- The running surface of one roller in a mecanum wheel; it must grip smooth floors and roll quietly.
- Datum: the middle of the roller, on its own axis, in mm.
- It sits on a PP core 26 long, 5.8 across in the middle and 5.2 at the ends, and must not come off it.
- The roller's axis crosses the wheel's middle plane 24.4 from the axle, at 45° to it. The wheel must roll on a circle of radius 30.
- Fixed lug faces stand 13.3 from the middle at each end. The space round the roller has a radius of 6.0 in the middle and 4.6 at the ends.
- Load: up to 4.2 N on one roller.
- 144,000 a year.

At 144,000 a year, fitting sleeves by hand is out. The tyre is TPE moulded straight over the core. The core is thickest in the middle, so the tyre can't slide off either end.

The wheel's circle sets the outline. In the middle the roller needs 30 − 24.4 = 5.6 mm of radius. Toward the ends its slanting axis moves away from the axle, so the radius falls to 4.05 mm. One arc through these points keeps the wheel round within 0.1 mm, and it leaves 0.4 mm or more to the hub.

The tyre is 25.6 mm long, 0.2 mm short of the core at each end. The hard core then touches the lugs, and the soft material doesn't drag on them.

The wall is 2.7 mm in the middle and about 1.4 mm at the ends, whose edges are rounded to 0.5 mm.

The part in build123d (millimetres):

```python
"""Roller tyre. A barrel whose crown lies on the wheel's circle."""

from build123d import *

WHEEL_R = 30
ROLLER_PITCH_R, ROLLER_LENGTH, ROLLER_END_R = 24.4, 26, 4.05
ROLLER_R = WHEEL_R - ROLLER_PITCH_R
CORE_R = 2.9
CORE_END_R = 2.6
CORE_PROUD = 0.2


def core_outline():
    half = ROLLER_LENGTH / 2
    with BuildSketch(Plane.XZ) as outline:
        Polygon((0, -half), (CORE_END_R, -half), (CORE_R, 0), (CORE_END_R, half), (0, half), align=None)
    return outline.sketch


half, outline = ROLLER_LENGTH / 2 - CORE_PROUD, core_outline()
with BuildPart() as tyre:
    with BuildSketch(Plane.XZ) as profile:
        with BuildLine():
            ThreePointArc((ROLLER_END_R, -half), (ROLLER_R, 0), (ROLLER_END_R, half))
            Polyline((ROLLER_END_R, half), (0, half), (0, -half), (ROLLER_END_R, -half))
        make_face()
        fillet([v for v in profile.vertices() if v.X > 1], 0.5)
    revolve()
    revolve(outline, mode=Mode.SUBTRACT)

result = tyre.part
```
